The circuit board of a prosthetic arm lies in an open frame beside the wearer's stump. Fingers and sweat must be kept off it, while plugs, switch, trimmer and lamp stay in reach. Datum: middle of the board's underside, z up.
- Board: 59 × 25.5 × 1.6 mm, 2.2 mm screws at (±26.25, ±9.5). Parts under the cover stand up to 4.7 mm above it.
- Frame: 60 mm wide inside, front bar from y = 13.25, top at z = 3. A wall closes the rear at y = -13.25.
- Sockets, x by y: 12 × 5.2 at (8.5, 9); 9.6 × 5.8 at (-17.5, 9.3); 4.5 × 7.9 at (26.05, 0); 4.5 × 3.5 at (17, -6.15).
- Switch knob: 2 × 2 mm at (-25.5, 0), sliding 2 mm along y, reaching z = 12.3.
- Trimmer at (19, 9.6), lamp at (-19.6, -11).
- Ten a year.

I make a shallow lid: a 1.2 mm roof with a 1.2 mm skirt on the front and both sides. The rear stays open, since the wall there closes it.

The skirt stands 0.2 mm above the frame's top. The load then goes through four bosses, which stand on the board round its own screws, and the same screws hold board and cover. The bosses are 5.2 mm high and leave 0.5 mm over the tallest part beneath.

Every socket has a window with 0.3 mm of play all round. The switch's window is longer by its 2 mm of travel, and the knob stands 4.3 mm out of the roof, enough for a fingertip. A 3 mm hole serves the trimmer, and a 2 mm hole the lamp. The lamp lies near the roof's rear edge: a 3 mm hole would leave a strip of 0.45 mm there, and of only 0.05 mm at the chamfered outer face, which is too thin to print. The 2 mm hole leaves 0.95 mm, and 0.55 mm at the face.

All of this rises from one flat face, so it prints in ABS on its roof, without supports. I print it solid, because walls of 1.2 mm have no room for an infill. For ten a year no mould is worth making.

CAD program (build123d, mm):

```python
"""Board cover. A roof with a skirt over the frame, on the board's own screws; the stump wall closes its rear."""

from build123d import *

FRAME_W = 69
FRAME_BAR = 4.5
FRAME_LEG = 26.5
FRAME_TOP = -9
LEAD_IN = 0.4
SMALL_CLEAR = 2.4
PUSH_FIT = 0.2
BOARD_T = 1.6
BOARD_Z = -12
BOARD_HOLES = (52.5, 19)
BOARD_SCREWS = [(x * BOARD_HOLES[0] / 2, y * BOARD_HOLES[1] / 2) for y in (1, -1) for x in (-1, 1)]
SWITCH_AT = (-25.5, 0)
SWITCH_KNOB = (2, 2, 6)
SWITCH_THROW = 2
TRIMMER_AT, TRIMMER_D = (19, 9.6), 3
LAMP_AT, LAMP_D = (-19.6, -11), 2  # small, to leave a printable strip at the roof's rear edge
COVER_ROOM, COVER_T, COVER_BOSS, COVER_PLAY = 5.2, 1.2, 5.4, 0.3
COVER_TOP = BOARD_T + COVER_ROOM + COVER_T
SOCKETS = {  # middle of the pin row on the board, poles, pitch, body, how far it stands aside of its pins, height of the plug over the board
    "battery": dict(at=(8.5, 9), turn=0, poles=3, pitch=3.5, body=(12, 5.2, 8), aside=0, top=17),  # Amass MR30
    "servo": dict(at=(-17.5, 9.3), turn=0, poles=3, pitch=2.54, body=(9.6, 5.8, 8.9), aside=0, top=14),  # keyed servo plug
    "electrode": dict(at=(25.5, 0), turn=90, poles=3, pitch=2, body=(7.9, 4.5, 6), aside=-0.55, top=8),  # JST PH
    "thermistor": dict(at=(17, -5.7), turn=0, poles=2, pitch=1.5, body=(4.5, 3.5, 4.5), aside=-0.45, top=6)}  # JST ZH
ON_BASE = (Align.CENTER, Align.CENTER, Align.MIN)


def socket_place(name):
    return Pos(*SOCKETS[name]["at"], BOARD_T) * Rot(0, 0, SOCKETS[name]["turn"]) * Pos(0, SOCKETS[name]["aside"])


inner, rear, skirt = FRAME_W / 2 - FRAME_BAR, COVER_PLAY - FRAME_LEG / 2, FRAME_TOP - BOARD_Z + PUSH_FIT
with BuildPart() as part:
    with Locations((0, rear, skirt)):
        Box(2 * (inner + COVER_T), FRAME_LEG - COVER_PLAY + COVER_T, COVER_TOP - skirt, align=(Align.CENTER, Align.MIN, Align.MIN))
        chamfer(part.faces().sort_by(Axis.Z)[-1].edges(), LEAD_IN)
        Box(2 * inner, FRAME_LEG - COVER_PLAY, COVER_TOP - COVER_T - skirt, align=(Align.CENTER, Align.MIN, Align.MIN), mode=Mode.SUBTRACT)
    with Locations(*[(x, y, BOARD_T) for x, y in BOARD_SCREWS]):
        Cylinder(COVER_BOSS / 2, COVER_ROOM, align=ON_BASE)
        Cylinder(SMALL_CLEAR / 2, COVER_TOP, align=ON_BASE, mode=Mode.SUBTRACT)
    with BuildSketch():  # windows for the plugs, the switch, the threshold trimmer and the lamp
        for name, s in SOCKETS.items():
            with Locations(Pos(0, 0, -BOARD_T) * socket_place(name)):
                Rectangle(s["body"][0] + 2 * COVER_PLAY, s["body"][1] + 2 * COVER_PLAY)
        with Locations(SWITCH_AT):
            Rectangle(SWITCH_KNOB[0] + 2 * COVER_PLAY, SWITCH_KNOB[1] + SWITCH_THROW + 2 * COVER_PLAY)
        with Locations(TRIMMER_AT):
            Circle(TRIMMER_D / 2)
        with Locations(LAMP_AT):
            Circle(LAMP_D / 2)
    extrude(amount=COVER_TOP, mode=Mode.SUBTRACT)

result = part.part
```
